We need a shelf for the electrical units in the nose of a robot; 200 a year. y runs forward from the robot's middle, x across, and heights count from the shelf's underside.

It fits between two side plates 347 mm apart, which have M4 threads at y = 262 and 305, 12 mm down. A cross bar supports it at height 0, with M4 threads at x = ±21, y = 146. Two 60 mm square motors pass through this level at x = ±91.5, y = 215, leaning 20° forward. The tub's front wall is at y = 369, 20 mm down. Its corners are cut off at 45°, there from (±138.5, 369) to (±182.5, 325).

Units, all fixed from above:
- contactor, M4 at (-128, 320) and (-72, 300)
- safety relay, M4 at (-41, 253.5) and (41, 248.5)
- fuse block, M4 at (71, 318) and (129, 302)
- circuit board, M3 at x = ±55, y = 282 and 332.

Together they weigh about 0.7 kg; allow bumps of 3 g.

Bumps load the shelf with about 0.7 x 9.81 x 3 = 21 N, so 2 mm 5052 sheet is strong enough, and stiffness comes from its edges. Three of them are bent down and reach 20 mm below the underside. The two side flanges also take the screws into the side plates. The front one stops the wide free edge from drumming.

The motors decide the outline. Behind y = 251 the sheet narrows to 110 mm, which passes between them with 6.5 mm a side. It then tapers to a 60 mm tongue on the cross bar, so the shelf is held at three places.

Nobody can reach a nut under the shelf once it is in. The holes are therefore sized for pressed-in fasteners, 5.4 mm for M4 and 4.2 mm for M3, and every unit is screwed down from above. Holes for the shelf's own screws are 5.2 mm, to allow for bending errors.

Those errors also change the width. At 347 mm over its side flanges, as much as the gap between the plates, a shelf that is folded slightly wide would not go in. Each side flange therefore stands 0.25 mm clear of its plate, for 346.5 ± 0.4 mm over the flanges, so that even the widest, at 346.9 mm, goes in. The screws then draw the flanges out to the plates.

CAD program (CadQuery, mm):

```python
"""Nose tray."""

import math

import cadquery as cq

TUB_W = 370
TUB_T = 2.5
TUB_IN = TUB_W / 2 - TUB_T
PLATE_T = 8
FRAME_PLAY = 1
FRAME_X = TUB_IN - FRAME_PLAY - PLATE_T
TRAY_BEAM_Y = 146
SHEET_T, SHEET_R = 2, 2
TRAY_SCREWS_Y = (262, 305)
TRAY_SCREW_DOWN = 10
TRAY_PLAY = 0.25  # at each side plate, for bending errors
TONGUE_SCREWS = [(-21, TRAY_BEAM_Y), (21, TRAY_BEAM_Y)]
NOSE_UNITS = {"contactor": ((-100, 310, 0), (44, 60, 55, 4)), "safety relay": ((0, 251, 0), (70, 45, 70, 8)), "fuse block": ((100, 310, 0), (46, 56, 30, 8))}
EAR_L = 12
EAR_IN = 20
POWER_BOARD = (120, 60)
POWER_BOARD_AT = (0, 307)
CLINCH = {3: (4.2, 6.3, 1.5), 4: (5.4, 7.9, 2), 5: (6.4, 8.7, 2)}  # self-clinching nuts: hole, body, height


def corners(length, width=None):
    return [(x * length / 2, y * (width or length) / 2) for x in (-1, 1) for y in (-1, 1)]


def shifted(points, by):
    return [(x + by[0], y + by[1]) for x, y in points]


def symmetric(half):
    """An outline from its +x half, given upward."""
    return [*half, *[(-x, y) for x, y in reversed(half) if x]]


def board_holes(size):
    return corners(size[0] - 10, size[1] - 10)


def unit_holes(size):
    """A bought box has an ear at each end, a heavy one two."""
    holes = [(x * (size[0] + EAR_L) / 2, y * (size[1] / 2 - EAR_IN)) for x, y in corners(2)]
    return holes if size[0] > 150 else holes[1:3] if size[1] > 2 * EAR_IN else [(x, 0) for x, _ in holes[1:3]]


def flange(width, length, radius=3):
    """A turned-down flange with round free corners, bent from an edge along x, centred on the origin, with the metal at -y."""
    outer, c = SHEET_R + SHEET_T, math.sqrt(0.5)
    return (
        cq.Workplane("YZ")
        .moveTo(0, SHEET_T)
        .threePointArc((outer * c, outer * c - SHEET_R), (outer, -SHEET_R))
        .lineTo(outer, -SHEET_R - length)
        .lineTo(SHEET_R, -SHEET_R - length)
        .lineTo(SHEET_R, -SHEET_R)
        .threePointArc((SHEET_R * c, SHEET_R * c - SHEET_R), (0, 0))
        .close()
        .extrude(width / 2, both=True)
        .edges("|Y").edges("<Z").fillet(radius)
    )


def tray():
    """Spans the side plates at one end of the tub, stiffened by its turned-down edge; y is measured from the robot's middle."""
    side = FRAME_X - TRAY_PLAY  # the side flanges' outer faces
    edge, near, far, end, rib = side - SHEET_T - SHEET_R, 251, 318, 340, 150
    body = (
        cq.Workplane("XY")
        .polyline(symmetric([(30, 135), (30, 162), (55, 187), (55, near), (edge, near), (edge, far), (rib, end)]))
        .close()
        .extrude(SHEET_T)
        .edges("|Z").edges(cq.selectors.BoxSelector((-56, 134, -1), (56, near + 1, SHEET_T + 1)))
        .fillet(5)
    )
    body = body.union(flange(2 * rib, 18).translate((0, end, 0)))
    for s in (-1, 1):
        ear = flange(far - near, 18).rotate((0, 0, 0), (0, 0, 1), -90 * s)
        body = body.union(ear.translate((s * edge, (near + far) / 2, 0)))
    return (
        body
        .copyWorkplane(cq.Workplane("XY", origin=(0, 0, SHEET_T)))
        .pushPoints(TONGUE_SCREWS)
        .hole(5.2)
        .copyWorkplane(cq.Workplane("YZ", origin=(side, 0, 0)))
        .pushPoints([(y, -SHEET_R - TRAY_SCREW_DOWN) for y in TRAY_SCREWS_Y])
        .hole(5.2)
    )


def units_holes(units):
    return [p for (x, y, _), size in units.values() for p in shifted(unit_holes(size), (x, y))]


result = (
    tray()
    .copyWorkplane(cq.Workplane("XY", origin=(0, 0, SHEET_T)))
    .pushPoints(units_holes(NOSE_UNITS))
    .hole(CLINCH[4][0])
    .copyWorkplane(cq.Workplane("XY", origin=(0, 0, SHEET_T)))
    .pushPoints(shifted(board_holes(POWER_BOARD), POWER_BOARD_AT))
    .hole(CLINCH[3][0])
)
```
